At the elbow of a wafer robot, this shaft joins a toothed pulley below to the forearm above. Heights in mm, downwards from the forearm's underside.

- Forearm: a centring recess 56 across, inside a rim that hangs from 0 to 2, and four M3 screws on a circle of 45.
- Upper arm: its top face is at 7 and must not be rubbed. It holds two 6805 bearings (25 × 37 × 7), at 7–14 and 18–25. They are fitted from above and below.
- Pulley: 38 pitch diameter, 14 high, bore 23.96, pressed on from below at 25–39; belt middle at 33.5.
- A fixed post, 16 across, passes up the middle. It runs in a bush 18 across and 25 long, pressed in from the top. Above the shaft the post carries the wrist belt's pulley, and the bush takes that belt's pull.

Peak torque is 17 N m, reversing. Clean air, no relubrication. 20 a year.

This is a hollow flanged shaft, turned from 303 stainless, which needs no coating that could flake.

The bore is 18 for the bush, right through, so the post passes freely. Outside, a journal of 25.01 takes both bearings with a light press. Below it the pulley's seat steps down to 24, so the lower bearing slides over it without scraping. The seat is knurled, and the pulley is pressed on.

The ring between 24 and 18 is the weakest section. The belt pulls with 17 / 0.0191 = 890 N, 12 mm below the lower bearing's middle: 10.7 N m, or 12 MPa. The torque adds 9 MPa of shear.

On top is a flange 56 across and 6 thick, tapped through for the four M3 screws. Under it a collar 28 across and 1 high bears on the bearing's inner ring and keeps the flange 1 mm off the upper arm.

The model, in CadQuery:

```python
"""Elbow shaft. Z points up, and the forearm's underside lies at z = 843."""

import cadquery as cq

SEAT_PRESS = 0.01
BEARING_6805_BORE = 25
LEAD_IN = 0.5  # chamfer on seats and shaft ends

UPPER_ZS = (801, 836)
FORE_ZS = (843, 872)
UPPER_BELT_Z = 805
ELBOW_SCREWS = (4, 3, 45)  # count, thread and circle diameter
ELBOW_SEAT = 24
ELBOW_FLANGE = 56
ELBOW_BUSH = (18, 25)  # outside and length: it centres the post in the elbow shaft and takes the wrist belt's pull

low, top, r, hole = UPPER_BELT_Z - 1, UPPER_ZS[1], (BEARING_6805_BORE + SEAT_PRESS) / 2, ELBOW_BUSH[0] / 2
seat, flange, face = ELBOW_SEAT / 2, ELBOW_FLANGE / 2, FORE_ZS[0]
count, thread, circle = ELBOW_SCREWS

# (radius, z) corners, turned about z
profile = [
    (hole, low + LEAD_IN),
    (hole + LEAD_IN, low),
    (seat - LEAD_IN, low),
    (seat, low + LEAD_IN),
    (seat, low + 14.2),  # knurled under the pulley
    (r, low + 14.7),
    (r, top),
    (14, top),
    (14, top + 1),
    (flange, top + 1),
    (flange, face - LEAD_IN),
    (flange - LEAD_IN, face),
    (hole + LEAD_IN, face),
    (hole, face - LEAD_IN),
]
shaft = cq.Workplane("XZ").polyline(profile).close().revolve(360, (0, 0), (0, 1))

# tapped through the flange
shaft = (
    shaft.faces(">Z")
    .workplane(origin=(0, 0, face))
    .polarArray(circle / 2, 45, 360, count)
    .hole(thread, 6)
)

result = shaft
```
